- Front half of a 0.4 kg lithium pack. Cells and board are fixed and wired on it before the case closes.
- Datum: X across, Y up, Z rearward from the dock's front.
- Case: 166 wide, Y −20.5 to 39, 1.8 walls, rim at Z 7.8. It is welded on by ultrasound, and the seam must be unbroken.
- Dock: plate face at Z 2.2; side rails at Z 4.4 to 6.2, Y −12.6 to 24, inner edges X ±81.3. The pack slides down and rests on their tops.
- Dock's tray: close under the pack. The stub of its moulding gate, at X 12, needs a pocket 7 wide and 0.6 deep in the lid's lower edge, up to Z 5.2.
- Sprung catch: 12.2 wide, flat underside at Y 27.5, reaching Z 4.2.
- Protection board: 1.2 thick, on edge at X −73, Y −17.6 to 35.2, lower edge Z 10; only 1 mm is bare at each end.
- Socket: 14 wide at X −62, Z 9.5 to 20, in a case notch that flares 27° toward the middle.
- A failing cell must vent.
- 8,000 yearly.

Since everything is mounted here first, the lid is a chassis as well as a cover. It is moulded in PC-ABS V0, flame-rated for the cells, with a 1.8 mm front plate.

Side grooves give each rail 0.2 mm in front and behind, and flare at the mouth so the pack finds its way on. They end under a 1.4 mm flange, which keeps the seam whole; their upper ends rest on the rails. A spigot locates the case with 0.2 mm of play. A flat land round it would give the ultrasonic weld nothing to start melting on, and a tight seam couldn't be counted on. So the land carries a pointed ridge 0.4 mm high and 0.5 mm wide, 0.9 mm in from the edge, wherever the case's rim meets it. That is under the middle of the case's wall, and the ridge melts first.

The catch runs free in a channel up to Y 22, rides over a land and drops into a pocket whose lower edge, at Y 27.3, holds the pack down. A scoop in the top edge admits a fingertip.

Two slotted posts grip only the board's bare ends, and a rib carries its edge. A tongue fills the case's notch round the socket. A 3 mm hole, for a membrane, vents the cells.

The part in build123d (millimetres):

```python
"""Battery lid."""

import math
from functools import cache
from build123d import *

MOULD_DRAFT = 1
BOX_HALF = 83
BOX_TOP = 39
BOX_SEAM = -20.5
BOX_R = 6
WALL = 1.8
FRAME_BACK = 2.2
LID_Z, CASE_Z, SCOOP_Z = 2.4, 7.8, 5.8
TRAY_GATE_X = 12
GATE_POCKET_W = 7
GATE_POCKET_DEEP = 0.6
GATE_POCKET_Z = 5.2
RAIL_TOP = 24
RAIL_Z = 4.4
RAIL_T = 1.8
RAIL_LEAD = 4
RAIL_PLAY = 0.2
CATCH_Y = 27.5
CATCH = 1.8
BARB_HALF, BARB_WAY_END, PACK_VENT_Y = 6.6, 22, 9.2  # the barb runs free in a channel of the lid until the rails have taken the battery
BLADE_X, BLADE_W, BLADE_Z, SPIGOT_Z = -62, 14, 20, 9.5  # battery connector; its socket stands on the lid's spigot
NOTCH_FLARE = 27
RIDGE_W, RIDGE_TIP, RIDGE_H = 0.5, 0.04, 0.4  # the weld's ridge: its width at foot and tip, and its height
GUARD_X, GUARD_T, GUARD_GRIP = -73, 1.2, 1  # battery board, and how far the lid's posts reach over its ends
GUARD_OUTLINE = [(-17.6, 10, 1), (35.2, 10, 1), (35.2, 22, 1), (30, 31.5, 1), (-17.6, 39, 1)]
SIDES = (-1, 1)
CUT, KEEP = Mode.SUBTRACT, Mode.INTERSECT


def tan(degrees):
    return math.tan(math.radians(degrees))


def shape(points, z=0, on=Plane.XY):
    """A flat face through the corners (x, y) or (x, y, radius), at the height z over a plane."""
    if sum(a[0] * b[1] - a[1] * b[0] for a, b in zip(points, [*points[1:], points[0]])) < 0:
        points = points[::-1]
    spots, runs = [Vector(p[0], p[1], z) for p in points], []
    for i, (p, here) in enumerate(zip(points, spots)):
        back, ahead = (spots[i - 1] - here).normalized(), (spots[(i + 1) % len(spots)] - here).normalized()
        r, half = p[2] if len(p) > 2 else 0, math.radians(back.get_angle(ahead)) / 2
        leg = r / math.tan(half)
        runs.append((here + back * leg, here + (back + ahead).normalized() * (r / math.sin(half) - r), here + ahead * leg) if r else (here,))
    edges = []
    for run, following in zip(runs, runs[1:] + runs[:1]):
        if len(run) == 3:
            edges.append(Edge.make_three_point_arc(*run))
        if (run[-1] - following[0]).length > 1e-6:
            edges.append(Edge.make_line(run[-1], following[0]))
    return on * Face(Wire(edges))


def field(x0, x1, y0, y1, r=0, z=0, on=Plane.XY):
    return shape([(x0, y0, r), (x1, y0, r), (x1, y1, r), (x0, y1, r)], z, on)


def rect(w, h, r=0, at=(0, 0), z=0, on=Plane.XY):
    return field(at[0] - w / 2, at[0] + w / 2, at[1] - h / 2, at[1] + h / 2, r, z, on)


def disc(d, at=(0, 0), z=0, on=Plane.XY):
    return Face(Wire.make_circle(d / 2, Plane(on.from_local_coords((*at, z)), on.x_dir, on.z_dir)))


def both_sides(points):
    """An outline that is symmetric about x = 0, from its right half."""
    return [*points, *[(-p[0], *p[1:]) for p in reversed(points) if p[0]]]


def gate_pocket(x, y):
    """It takes the vestige of the facing piece's gate, and is open toward the dock's front."""
    with BuildPart() as pocket:
        extrude(-rect(GATE_POCKET_W, 2 * GATE_POCKET_DEEP, 0, (x, y), GATE_POCKET_Z), GATE_POCKET_Z - FRAME_BACK, taper=-MOULD_DRAFT)
    return pocket.part


def battery_outline(wall=0, z=0):
    return shape(both_sides([(BOX_HALF - wall, BOX_SEAM + wall, 0.6), (BOX_HALF - wall, BOX_TOP - wall, BOX_R - wall)]), z)


def socket_notch(less=0):
    """In the case's floor, from the side of the dock's tray (X, Z); it flares where the socket swings in."""
    left, right, top = BLADE_X - BLADE_W / 2 - 0.1 + less, BLADE_X + BLADE_W / 2 + 0.9 - less, BLADE_Z - less
    return [(left - 0.2, CASE_Z), (left, top), (right, top), (right + (top - CASE_Z) * tan(NOTCH_FLARE), CASE_Z)]


PACK_VENT_Z = LID_Z + WALL + 1.3


def lid_recesses():
    """The barb's channel and its pocket, and a scoop that lets a fingertip behind the latch."""
    floor = LID_Z + CATCH + 0.15
    with BuildPart() as ways:
        extrude(shape([(BOX_SEAM - 1, LID_Z), (BOX_SEAM - 1, floor), (BARB_WAY_END - 3, floor), (BARB_WAY_END, LID_Z)], on=Plane.YZ), BARB_HALF, both=True)
        extrude(field(-BARB_HALF, BARB_HALF, CATCH_Y - 0.2, CATCH_Y + 4.8, 0.5, LID_Z), floor - LID_Z)
        extrude(shape([(BOX_TOP - 5.5, LID_Z), (BOX_TOP - 2, SCOOP_Z, 3), (BOX_TOP + 1, SCOOP_Z), (BOX_TOP + 1, LID_Z)], on=Plane.YZ), 10.5, both=True)
    return ways.part


def rail_groove(way):
    """For a rail of the dock, flared at its mouth. It ends under a flange, so that the seam with the case runs all round."""
    lip, flange = RAIL_Z - RAIL_PLAY, RAIL_Z + RAIL_T + RAIL_PLAY
    side = [(BOX_SEAM - 1, lip - 1.1), (BOX_SEAM + RAIL_LEAD, lip), (RAIL_TOP + 0.05, lip), (RAIL_TOP + 0.05, flange), (BOX_SEAM - 1, flange)]
    with BuildPart() as groove:
        extrude(shape(side, way * (BOX_HALF - WALL - 0.1), Plane.YZ), 30, dir=(way, 0, 0))
    return groove.part


@cache
def make_battery_lid():  # it is the pack's chassis: cells, board and socket are fixed and wired on it in the open
    back, (low, seat, _), (high, *_) = LID_Z + WALL, *GUARD_OUTLINE[:2]
    with BuildPart() as lid:
        extrude(battery_outline(0, LID_Z), WALL)
        extrude(battery_outline(0, back), CASE_Z - back, taper=MOULD_DRAFT)
        add([rail_groove(way) for way in SIDES], mode=CUT)
        extrude(battery_outline(WALL + 0.2, CASE_Z), SPIGOT_Z - CASE_Z, taper=MOULD_DRAFT)  # spigot
        extrude(battery_outline(WALL + 1.5, back), 6, taper=-MOULD_DRAFT, mode=CUT)
        with BuildPart():  # a ridge under the middle of the case's wall, which the ultrasonic weld melts first
            for way, mode in zip(SIDES, (Mode.ADD, CUT)):
                loft([battery_outline((WALL + way * wide) / 2, z) for wide, z in ((RIDGE_W, CASE_Z), (RIDGE_TIP, CASE_Z + RIDGE_H))], ruled=True, mode=mode)
        with BuildPart():  # a tongue fills the case's notch round the socket
            extrude(shape(socket_notch(0.1), -BOX_SEAM, Plane.XZ), 3, both=True)
            extrude(field(-BOX_HALF, 0, BOX_SEAM + 0.1, BOX_SEAM + WALL + 0.25, z=CASE_Z), BLADE_Z, taper=0.6, mode=KEEP)
            extrude(rect(BLADE_W + 2, 8, 0, (BLADE_X - 1, BOX_SEAM), SPIGOT_Z), BLADE_Z, taper=-0.6, mode=CUT)
        extrude(rect(1.4, 4, 0, (BLADE_X, BOX_SEAM + 10), back), 9, taper=0.5)  # behind the socket, against the plug's push
        extrude(rect(1.4, 36, 0, (GUARD_X - GUARD_T / 2, 9), back), seat - back, taper=0.5)  # the board stands on this rib, in two slotted posts
        for y0, y1, x1 in ((BOX_SEAM + WALL + 0.25, low + GUARD_GRIP, 2.2), (high - GUARD_GRIP, BOX_TOP - WALL - 0.25, 4)):
            extrude(field(GUARD_X - GUARD_T - 2.4, GUARD_X + x1, y0, y1, z=back), 15, taper=0.5)
        extrude(field(GUARD_X - GUARD_T - 0.05, GUARD_X + 0.05, BOX_SEAM, high + 0.05, z=seat), 10, taper=-0.5, mode=CUT)
        extrude(field(-BARB_HALF - 1.6, BARB_HALF + 1.6, BOX_SEAM + 3, BOX_TOP - 3, 0, back), PACK_VENT_Z - back)
        extrude(field(-12, 12, CATCH_Y + 4.5, BOX_TOP - 3, 0, back), PACK_VENT_Z - back)
        add(lid_recesses(), mode=CUT)
        add(gate_pocket(TRAY_GATE_X, BOX_SEAM), mode=CUT)
        extrude(disc(3, (0, PACK_VENT_Y), back), 2, mode=CUT)  # a venting cell blows its membrane out
    return lid.part


result = make_battery_lid()
```
